- Joins two pyramids that face each other, between knee and socket of an above-knee prosthesis.
- Both stand on one axis, with their shoulders 52.8 mm apart. Each is 17 mm across at its top, 18 mm above its shoulder, on a dome of 24 mm radius. Its corners are rounded to 20.4 mm across.
- The dome meets the part on a circle of 32 mm diameter, 4.9 mm above the shoulder.
- Each pyramid has four faces, undercut by 14 degrees and in line with the other's. M8 set screws must press square on them, 14 mm above the shoulder.
- Each joint must tilt 7 degrees every way, to line up the leg.
- Load: 1,470 N down, and up to 210 N m of bending when the knee's brake yields.
- Worn under clothes, in sweat. 2,000 a year.

This is a tube with a cup at each end, so it is turned from bar, then drilled and tapped. The shoulders' distance less two domes gives a length of 43 mm.

A 28 mm bore runs right through. It lets both pyramids tilt and saves weight. Each mouth opens into a spherical cup of 24 mm radius, 32 mm across.

The outside follows the load. Round the set screws it swells, to 42 mm at most, so that each M8 thread has about 6 mm of steel. The holes lean by 14 degrees to meet the faces squarely. Between the ends it draws in to 34 mm. That waist is the weakest section: 210,000 N mm / 2,084 mm³ = 101 MPa, easy for 42CrMo4. Steel allows this 3 mm wall and also stands repeated tightening of the screws. Nickel plating keeps sweat off it.

CAD program (build123d, mm):

```python
"""Double adapter. Z runs up its axis from its lower face, 4.9 mm above the lower pyramid's shoulder."""

from collections import namedtuple
from functools import cache
from math import cos, radians, sin, sqrt, tan
from build123d import *

X, Y, Z = Vector(1, 0, 0), Vector(0, 1, 0), Vector(0, 0, 1)
Bore = namedtuple("Bore", "at along d depth how through sink pitch", defaults=("drill", False, 0, 0))
COARSE = {3: 0.5, 4: 0.7, 5: 0.8, 6: 1, 8: 1.25, 10: 1.5, 12: 1.75, 16: 2}
TAP_RUNOUT, DRILL_POINT = 2, 118  # pitches drilled beyond a blind thread; degrees
REAM_STOCK, REAM_RUNOUT, BORED_FROM = 0.2, 0.55, 8  # on diameter; drilled beyond a blind seat; larger blind seats are bored
DOME_R = 24
DOME_CENTRE = -13
DOME_TOP = 8
PYRAMID_NECK = 12
PYRAMID_ANGLE = 14
SCREW_LEVEL = 14
SEAT_R = 16
RECEIVER_BORE = 14
SPIGOT_D = 18
SWIVEL_L = 12


def dome(r):
    """Height of the dome at a radius."""
    return DOME_CENTRE + sqrt(DOME_R**2 - r**2)


def spigot(d, length):
    return [(d / 2 - 0.5, -length), (d / 2, 0.5 - length), (d / 2, 0)]


SEAT = dome(SEAT_R)  # from a pyramid's shoulder to the face of its receiver
_tip, _lead, _root = spigot(SPIGOT_D - 0.1, SWIVEL_L)
CUP = [(RECEIVER_BORE, dome(RECEIVER_BORE) - SEAT), (SEAT_R, 0, -DOME_R)]
BULGE = [(18.3, 0), (21, 11), (21, 13)]
_tip = PYRAMID_NECK / 2 + (SCREW_LEVEL - DOME_TOP) * tan(radians(PYRAMID_ANGLE))
SET_SCREWS = [(way * _tip + Z * (SCREW_LEVEL - SEAT), way * cos(radians(PYRAMID_ANGLE)) - Z * sin(radians(PYRAMID_ANGLE))) for way in (X, Y, -X, -Y)]


def set_screw_holes(length=13):
    return [Bore(tip + out * length, -out, 8, length - 4.5, "tap", True) for tip, out in SET_SCREWS]


DOUBLE_L = 43
DOUBLE_ADAPTER = [*BULGE, (17, 18), (17, DOUBLE_L - 18), *((r, DOUBLE_L - z) for r, z in BULGE[::-1]), (SEAT_R, DOUBLE_L),
                  (RECEIVER_BORE, DOUBLE_L - CUP[0][1], -DOME_R), *CUP]
DOUBLE_HOLES = set_screw_holes() + [h._replace(at=Vector(h.at.X, h.at.Y, DOUBLE_L - h.at.Z), along=Vector(h.along.X, h.along.Y, -h.along.Z)) for h in set_screw_holes()]


def half_section(profile):
    points = [Vector(r, 0, z) for r, z, *_ in profile]
    edges = []
    for a, b, (_, _, *arc) in zip(points[-1:] + points, points, profile):
        if arc:
            rise = abs(arc[0]) - sqrt(arc[0] ** 2 - (b - a).length ** 2 / 4)
            edges.append(Edge.make_three_point_arc(a, (a + b) / 2 + Y.cross(b - a).normalized() * rise * (1 if arc[0] > 0 else -1), b))
        elif (b - a).length > 1e-6:
            edges.append(Edge.make_line(a, b))
    return Face(Wire(edges))


def aim(at, along=Z):
    return Location(Plane(origin=at, z_dir=along))


def turn(profile, place=Location(), mode=Mode.ADD):
    revolve(half_section(profile).moved(place), Axis.Z.located(place), mode=mode)


def drill(holes):
    for hole in holes:
        r, mouth = hole.d / 2, max(hole.sink, hole.d) / 2
        profile = [(0, 0), (mouth, 0), (r, mouth - r), (r, hole.depth), (0, hole.depth)]
        if hole.how == "lead":
            profile[1:3] = [(r + hole.depth * tan(radians(30)), 0)]
        elif hole.how == "tap" and not hole.through:
            pitch = hole.pitch or COARSE[hole.d]
            core, floor = r - pitch / 2, hole.depth + TAP_RUNOUT * pitch
            profile[-1:] = [(core, hole.depth), (core, floor), (0, floor + (0 if hole.pitch else core / tan(radians(DRILL_POINT / 2))))]
        elif hole.how == "ream" and not hole.through and hole.d < BORED_FROM:
            core, floor = r - REAM_STOCK / 2, hole.depth + REAM_RUNOUT
            profile[-1:] = [(core, hole.depth), (core, floor), (0, floor + core / tan(radians(DRILL_POINT / 2)))]
        elif hole.how == "drill" and not hole.through:
            profile[-1] = (0, hole.depth + r / tan(radians(DRILL_POINT / 2)))
        turn(profile, aim(hole.at, hole.along), Mode.SUBTRACT)


def turned(profile, holes=()):
    with BuildPart() as piece:
        turn(profile)
        drill(holes)
    return piece.part


@cache
def make_double_adapter():
    return turned(DOUBLE_ADAPTER, DOUBLE_HOLES)


result = make_double_adapter()
```
